A cart follows the side of a pallet load with a free-running air tyre, 300 mm across and 120 mm wide. Design the upright pin that carries this wheel below its arm.

Heights are above the floor at the normal setting. The wheel's middle is at 105 mm. Its hub is 70 mm long and has sealed ball bearings with a 20 mm bore. The arm is 15 mm thick, from 252 to 267 mm, and grips the pin in a slit 25 mm hole. Users slide pin and wheel together, from 40 mm lower up to where the tyre meets the arm, 87 mm higher. The grip must be complete at every setting.

The load pushes sideways on the tyre with up to 220 N. A punctured wheel has to come off downward on site. Quantity: 1,000 a year.

Two diameters do the work. The upper 173 mm is 25 mm bright bar, 24.96 mm across, which slides in the arm's hole and is gripped by it. The lower end is turned down to 20 mm for the bearings. The step between them, at 140 mm, stops the hub from above, and a circlip in a 19 mm groove holds it from below. With the circlip off, the wheel has to drop free. The bearings' bores run from 19.99 to 20.00 mm, so their rings could stick on a full 20.00 mm. This end is therefore drawn at 19.97 mm and turned to 19.96 to 19.98 mm (f7), which leaves 0.01 to 0.04 mm of play. The pin stands still under a load from one side, so the inner rings need no tighter seat.

The top stands at 313 mm. Set 40 mm lower it is still 6 mm above the arm, so the arm always grips over its full 15 mm. The bottom ends 6 mm below the hub, enough to back up the circlip.

Bending is worst at the lowest setting, when the tyre's middle is 187 mm below the arm: 220 N gives 41 N m, or 27 MPa in the 25 mm section. C45 leaves plenty for the knocks that such a wheel gets. Starting from bright bar, only the lower end and the top chamfer need turning.

The model, in build123d:

```python
"""Feeler pin."""

from build123d import *

LEAD = 0.5  # lead-in chamfer
CIRCLIP = {15: (14.3, 1), 16: (15.2, 1), 20: (19, 1.2), 35: (33, 1.5)}  # DIN 471: groove diameter, ring thickness
GROOVE_PLAY = 0.1
FEELER_PIN_D = 25
FEELER_PIN_TOP = 313
FEELER_SEAT = 20
TYRE_Z = 105
TYRE_HUB = 70


def outline(points, plane=Plane.XY, r=0):
    with BuildSketch(plane) as sketch:
        with BuildLine():
            Polyline(*points, close=True)
        make_face()
        if r:
            fillet(sketch.vertices(), r)
    return sketch.sketch


def turned(profile, r=0, mode=Mode.ADD):
    """Revolves a closed profile of (diameter, z) about the z axis."""
    revolve(outline([(d / 2, z) for d, z in profile], Plane.XZ, r), axis=Axis.Z, mode=mode)


def clip_groove(d, z, way=1):
    """Profile points of a circlip's groove that starts at z."""
    root, t = CIRCLIP[round(d)]
    return [(d, z), (root, z), (root, z + way * (t + GROOVE_PLAY)), (d, z + way * (t + GROOVE_PLAY))]


def shaft_end(d, z, way=1, lead=LEAD):
    """Profile points of a chamfered shaft end."""
    return [(d, z - way * lead), (d - 2 * lead, z), (0, z)]


low, high, shank = TYRE_Z - TYRE_HUB / 2, TYRE_Z + TYRE_HUB / 2, FEELER_PIN_D - 0.04  # bright bar, h9
seat = FEELER_SEAT - 0.03  # f7, so that the wheel drops free
with BuildPart() as pin:
    turned([*shaft_end(seat, low - 6, -1, 1)[::-1], *clip_groove(seat, low, -1)[::-1], (seat, high), (shank, high), *shaft_end(shank, FEELER_PIN_TOP, lead=1)])

result = pin.part
```
